Twelve M10 screws on a 108 mm circle, evenly spaced, clamp a robot's cast aluminium upper arm to its shoulder reducer, each with 27 kN of preload. This piece lies under their 16 mm heads and keeps them from sinking into the casting. It sits on the flat floor of a 130 mm round pocket. A grease plug in the middle and an earth screw 20 mm from the centre must stay free, with room for a cable lug. The robot takes one, and 300 are built a year.

Directly under a 16 mm head with an 11 mm hole there are 106 mm² of aluminium, so 27 kN presses with 255 MPa. That is too much for a cast hub. A hard layer has to spread the force.

I use one ring for all twelve screws, laser-cut from 3 mm C45 and blackened. Loose washers would be twelve pieces to place at the bottom of a pocket.

The ring is 128 mm outside, 1 mm clear of the pocket all round, and 88 mm inside. Its band is 20 mm wide and centred on the screw circle. Through 3 mm of steel the force spreads to about 20 mm diameter, or 219 mm², and the pressure falls to 123 MPa. The 88 mm opening leaves the grease plug and the earth screw free.

The part in CadQuery (millimetres):

```python
"""Shoulder washer ring."""

import cadquery as cq

CLEAR = {3: 3.4, 4: 4.5, 5: 5.5, 6: 6.6, 8: 9, 10: 11, 12: 13.5, 16: 18}

out_circle, out_count, out_m = 108, 12, 10  # threads of the output
WASHER_RING_T = 3  # steel, under the screws of each hub
opening = 130

washer = (
    cq.Workplane("XY")
    .circle((opening - 2) / 2)
    .circle((2 * out_circle - opening + 2) / 2)
    .extrude(WASHER_RING_T)
)
screws = (
    cq.Workplane("XY")
    .polarArray(out_circle / 2, 180 / out_count, 360, out_count)
    .circle(CLEAR[out_m] / 2)
    .extrude(WASHER_RING_T)
)
washer = washer.cut(screws)

result = washer
```
